We need the filling mouth for a 10 litre spray tank. The tank is HDPE with a 3 mm wall, and its roof has a round hole of 56 mm. Around the hole's axis the roof is flat out to 38 mm.

Take the roof's outer face as zero. A screw cap with an M60 x 3 internal thread closes the mouth. When shut, the inside of its floor lies at 20.6 mm and its rim at 4.6 mm. Its flat rubber gasket is 60 mm outside, 48 mm inside and 2 mm thick, and should be squeezed to 1.6 mm by hand.

The neck must stay on the tank for good and not leak when the tank tips. People pour water-based crop sprays through it from cans, so keep the way in wide. We build 200 tanks a year.

The joint to the tank decides the material. HDPE doesn't glue well but welds to itself, so the neck is HDPE too and is spun into the roof. At 200 a year it is turned from bar, with no mould.

A 55.9 mm spigot, 3 mm deep, centres it in the 56 mm hole. A flange of 70 x 2.5 mm gives the weld its area, and stays inside the 38 mm of flat roof and 2.1 mm below the cap's rim. The bore is 50 mm.

The end stands at 19 mm, which leaves 1.6 mm for the squeezed gasket. It first touches the gasket on a land 1 mm wide, between 52 and 54 mm diameter. Once the gasket is squeezed by 0.4 mm, the slopes on both sides of the land bear too, from about 51.2 to 55.2 mm. That is 334 mm², where the full end face would have 864 mm², so the same hand torque presses about 2.6 times harder on average. The M60 x 3 thread ends in a 4.5 mm wide relief of 56 mm diameter, where the threading tool runs out.

The model, in CadQuery:

```python
"""Filler neck."""

import cadquery as cq

TANK_TOP = 258
TANK_WALL = 3
NECK_D = 60
NECK_TOP = 277
SUMP_D = 42
SUMP_TOP = 90
SUMP_END = 71
NECKS = {"Filler neck": (NECK_D, NECK_TOP - TANK_TOP), "Sump neck": (SUMP_D, SUMP_TOP - SUMP_END)}
NECK_FLANGE, NECK_WALL, NECK_SPIGOT, NECK_RELIEF = (5, 2.5), 5, 3, 2  # the flange's width and height, and walls and depth, a side
NECK_BEAD = (1, 1, 2)  # the width of the land that seals, and how far the end falls away inside and outside it
CAP_RELIEF = (4.5, 0.3)  # width, and depth beyond the thread


def turned(points):
    """Revolves an outline of (radius, z) about z."""
    return cq.Workplane("XZ").polyline(points).close().revolve(360, (0, 0, 0), (0, 1, 0))


def neck_hole(thread):
    return thread - 2 * (NECK_WALL - NECK_SPIGOT)


def neck_end(thread, length):
    """The neck's end from the thread to the bore: a narrow land seals on the gasket."""
    (land, inside, outside), bore = NECK_BEAD, thread / 2 - NECK_WALL
    return [(thread / 2, length - outside), (bore + inside + land, length), (bore + inside, length), (bore, length - inside)]


def screw_neck(thread, length):
    """A fitting that is spin-welded into the tank, whose outside lies on z = 0."""
    r, (width, height), spigot = thread / 2, NECK_FLANGE, neck_hole(thread) / 2 - 0.05
    return turned([(r - NECK_WALL, -TANK_WALL), (spigot - 0.5, -TANK_WALL), (spigot, 0.5 - TANK_WALL), (spigot, 0), (r + width, 0), (r + width, height), (r - NECK_RELIEF, height),
                   (r - NECK_RELIEF, height + CAP_RELIEF[0]), (r, height + CAP_RELIEF[0]), *neck_end(thread, length)])


result = screw_neck(*NECKS["Filler neck"])
```
